An actuator presses a scrubbing deck to the floor through a spring, and lifts it by a nut on the same plunger; the piece wanted here passes both forces into the deck's flat, 3 mm stainless top. Measured on the plunger's axis from that top, the spring (36 mm across) stands at a height of 61 mm, the 10 mm stem runs in a flanged bush of 12 mm outside diameter, and the stem's end hangs 17 mm below the spring's foot and sinks 42 mm further over bumps. The spring gives up to 450 N, a stop sleeve 25 mm across may then bring the actuator's full 900 N, lifting takes 190 N, water and detergent splash everywhere, and 300 a year are needed.

The stem has to dive below the spring's seat, so the seat must stand clear of the deck. A strip bent to a U does that: 4 mm stainless 304, 44 mm wide, laser-cut, bent twice and welded by its feet to a top of the same steel.

At 61 mm of height, the stem's end comes down 17 + 42 = 59 mm, and 2 mm remain. The legs stand 76 mm apart between their middles, which leaves room for the spring, and for a spanner at the nut below.

The weakest section runs through the bush's hole: (44 - 12) x 4² / 6 = 85 mm³. With the legs counted as hinges, 450 N gives at most about 100 MPa, and 900 N through the sleeve's ring about 170 MPa. That is under the yield point, though not by much; the stiff corners take some of it. The hole is reamed to 12 mm for the bush.

CAD program (build123d, mm):

```python
"""Lift bridge. The origin lies on the plunger's axis, in the face that the spring stands on; the deck's top is at z = -61. HEAD_TOP and BRIDGE_TOP are heights above the floor."""

import math
from build123d import *

HEAD_TOP = 115
BRIDGE_TOP = 176
Z = Vector(0, 0, 1)
CUT = Mode.SUBTRACT
FOOT = (Align.CENTER, Align.CENTER, Align.MIN)


def seat(at, way, across=None):
    """A place whose z points along way."""
    return Location(Plane(origin=at, x_dir=across, z_dir=way))


def holes(spots, way, d, depth):
    with Locations(*[seat(at, way) for at in spots]):
        Cylinder(d / 2, depth, align=FOOT, mode=CUT)


def outline(points, plane=Plane.XY):
    """A closed sketch through (u, v) or (u, v, corner radius)."""
    corners, ends = [Vector(*p[:2]) for p in points], []
    for k, p in enumerate(corners):
        a, b = (corners[k - 1] - p).normalized(), (corners[(k + 1) % len(corners)] - p).normalized()
        r, half = points[k][2] if len(points[k]) > 2 else 0, math.radians(a.get_angle(b)) / 2
        ends.append([p + a * (r / math.tan(half)), p + (a + b).normalized() * (r / math.sin(half) - r), p + b * (r / math.tan(half))] if r else [p])
    with BuildSketch(plane) as shape:
        with BuildLine():
            for before, here in zip(ends[-1:] + ends, ends):
                if (before[-1] - here[0]).length > 1e-6:
                    Line(before[-1], here[0])
                if len(here) > 1:
                    ThreePointArc(*here)
        make_face()
    return shape.sketch


def folded(points, t, r, plane):
    """The section of a bent sheet, from the corners of its middle line and the inner radius."""
    line = [Vector(*p) for p in points]
    ways = [(b - a).normalized() for a, b in zip(line, line[1:])]
    sides = {1: [], -1: []}
    for p, a, b in zip(line, ways[:1] + ways, ways + ways[-1:]):
        mitre, turn = Z.cross(a + b) / (1 + a.dot(b)), a.cross(b).Z
        for side, edge in sides.items():
            q = p + mitre * (side * t / 2)
            edge.append((q.X, q.Y, 0 if abs(turn) < 1e-9 else r if turn * side > 0 else r + t))
    return outline(sides[1] + sides[-1][::-1], plane)


foot = HEAD_TOP - BRIDGE_TOP
with BuildPart() as bridge:
    extrude(folded([(-38, foot), (-38, -2), (38, -2), (38, foot)], 4, 5, Plane.XZ), amount=22, both=True)
    holes([(0, 0)], -Z, 12, 4)

result = bridge.part
```
